Above the base plate of an indoor robot, cables and circuit boards surround each drive wheel. Design the cover that keeps leads off the tyre and thrown dirt off the boards. Datum: the plate's top at the wheel's centre, x along the robot, y outboard.

The tyre is 165 in diameter and 45 wide. Its axle is normally at z 45.5 and rises to z 56, moving up to 2 mm along x. A 20 mm collar on the axle leaves on the inboard side. The wheel is fitted after the cover, from below, through an opening 170 × 51 in the plate. Its axle passes through a bay 52 wide, which runs from that opening inboard to y −67.

Inboard, a moving arm begins at y −37, its spring's seat at y −33 and the fixed fork of its pivot at y −30.75. Outboard, stay within y 32. There a steel foot 30 wide and 2 thick stands on the plate, centred at x 0, from y 25.5 outward. Two nuts on it, 8 across and 2 high, are centred at x ±8, y 32.5. The plate has M4 threads at x ±98, y −15.

The only loads are dirt and the touch of cables. 4,000 a year.

The cover carries almost nothing but wraps a round wheel closely, which suits a 2 mm ABS moulding drawn straight up off its core.

The inside is an arch of 88 mm radius about z 56, the axle's highest place, so the tyre keeps 5.5 mm above it at full travel and at least 3.5 mm at front and rear. The room is 55 mm wide at the foot, 5 mm more than the tyre on each side. The sides draw in by 1° toward the crown, and the edges are rounded.

The wheel comes up from below with its axle already in place, so the inboard wall has a slot open at the foot. It is 28 mm wide at the top, which leaves the collar at least 2 mm on each side as the axle moves. It widens downward at 3°, so that the mould's halves can close on each other there.

A notch 34 wide and 6 high in the outer wall steps over the steel foot. Two ears with 4.5 mm holes take the plate's threads.

The part in CadQuery (millimetres):

```python
"""Wheel guard. A housing that keeps the leads off the tyre, and what the tyre throws off the boards."""

import math
import cadquery as cq

SHUT_OFF = 3  # the lean of an edge at which the halves of a mould close on each other
PLATE_Z0, PLATE_T = 33, 4
PLATE_Z = PLATE_Z0 + PLATE_T
GUARD_R, GUARD_Z, GUARD_W, GUARD_T, GUARD_DRAFT = 88, 93, 55, 2, 1  # inside, about the wheel at the top of its travel
GUARD_EAR, GUARD_SCREW_X, GUARD_SCREW_Y, GUARD_SLOT, GUARD_NOTCH = 14, 98, -15, 28, (34, 6)
CLEAR = {3: 3.4, 4: 4.5, 5: 5.5, 6: 6.6}  # ISO 273, medium


def tan(degrees):
    return math.tan(math.radians(degrees))


def slab(plane, points, start, end):
    """A polygon on the plane, drawn out from start to end along the plane's normal."""
    return cq.Workplane(plane).workplane(offset=start).polyline(points).close().extrude(end - start)


def guard_body(grow):
    """The room round a wheel, over the base plate and grown by a wall."""
    r, centre, half = GUARD_R + grow, GUARD_Z - PLATE_Z, GUARD_W / 2 + grow
    x = r * math.cos(math.radians(GUARD_DRAFT))
    z = centre + r * math.sin(math.radians(GUARD_DRAFT))
    top = centre + r + 1
    foot, crest = x + z * tan(GUARD_DRAFT), half - top * tan(GUARD_DRAFT)
    return (
        cq.Workplane("XZ")
        .moveTo(-foot, 0)
        .lineTo(-x, z)
        .threePointArc((0, centre + r), (x, z))
        .lineTo(foot, 0)
        .close()
        .extrude(half + 1, both=True)
        .intersect(slab("YZ", [(-half, 0), (half, 0), (crest, top), (-crest, top)], -foot - 1, foot + 1))
        .edges()
        .filter(lambda e: e.Center().z > 1 and abs(e.Center().y) > 1)
        .fillet(3 + grow)
    )


def guard_openings():
    """The slot for the axle in the inner wall, and the notch over the steel foot in the outer one."""
    r, z, (width, height) = GUARD_SLOT / 2, GUARD_Z - PLATE_Z, GUARD_NOTCH
    foot = r + (z + r) * tan(SHUT_OFF)
    slot = slab("XZ", [(-foot, 0), (foot, 0), (r, z + r), (-r, z + r)], 0, GUARD_W)
    notch = slab("XZ", [(-width / 2 - 1, 0), (width / 2 + 1, 0), (width / 2, height), (-width / 2, height)], -GUARD_W, 0)
    return slot, notch


slot, notch = guard_openings()
guard = (
    cq.Workplane("XY")
    .center(0, GUARD_SCREW_Y)
    .slot2D(2 * GUARD_SCREW_X + GUARD_EAR, GUARD_EAR)
    .pushPoints([(-GUARD_SCREW_X, 0), (GUARD_SCREW_X, 0)])
    .circle(CLEAR[4] / 2)
    .extrude(GUARD_T)
    .union(guard_body(GUARD_T))
    .cut(guard_body(0))
    .cut(slot)
    .cut(notch)
)

result = guard
```
